In a small racing quadcopter, four flat arms 5 mm thick meet at the middle of the frame, and this part must stop them from being driven inward when an arm tip hits something. The arms point 39.8° either side of the left-right axis, and each ends in a face square to its own length, 8 mm from the centre, with an 8 mm wide slot open in that face. M3 screws through 3.2 mm holes hold the arms to the plates, and neighbouring arms lie 0.2 mm apart. Plates above and below close the space, each with a 14 mm round window at the centre through which the part must not fall; 3,000 are needed a year, and every gram counts.

The four end faces leave a diamond-shaped space, so the key is a diamond. I rout it from 5 mm phenolic laminate, the thickness of the arms, so the plates clamp the arms and trap the key without a fastener.

Its sides lie 7.8 mm from the centre. The 0.2 mm of play lets the arms be laid round it without forcing, but it makes the key the last stop and not the first. An arm driven inward bears on its screws after about 0.1 mm, and on the arm beside it after 0.2 / cos 39.8° = 0.26 mm. Only at 0.4 mm, when screws or laminate have given way, is the key caught between it and the arm opposite. So the key doesn't spare the screw holes, and they must be looked at after a hard hit.

As drawn, then, the key fails to stop a driven arm in time, and it must grow. Its sides must lie 8.05 mm from the centre, and the arms must be pulled outward against their screws before these are tightened. That takes up the 0.1 mm in the holes and puts the end faces at 8.1 mm. A driven arm is then caught between the key and the arm opposite after 2 × 0.05 = 0.1 mm, while its own screws bear only after 0.2 mm. The blow passes to the screws of the arm opposite, so their holes need the same look. The router has only 0.05 mm a side to err in, so a first set must be tried before the rest are cut. The corners are rounded to only 1.5 mm, because the arms touch the key near its corners, on both sides of their slots.

An 11 mm bore takes out weight and leaves 2.3 mm of wall at the thinnest place. The sides reach 0.8 mm past the edge of the 14 mm windows and the corners more, so the key can't drop out.

The part in CadQuery (millimetres):

```python
"""Centre key."""

import math
import cadquery as cq

MOTOR_X, MOTOR_Y = 86.5, 72
ARM_ANGLE = math.degrees(math.atan2(MOTOR_Y, MOTOR_X))
ARM_T = 5
KEY_R = 8
KEY_PLAY = 0.2
KEY_BORE = 11

x, y = ((KEY_R - KEY_PLAY) / f(math.radians(ARM_ANGLE)) for f in (math.cos, math.sin))
key = (
    cq.Workplane("XY")
    .polyline([(x, 0), (0, y), (-x, 0), (0, -y)])
    .close()
    .extrude(ARM_T)
    .edges("|Z")
    .fillet(1.5)
    .faces(">Z")
    .workplane(origin=(0, 0, ARM_T))
    .hole(KEY_BORE)
)

result = key
```
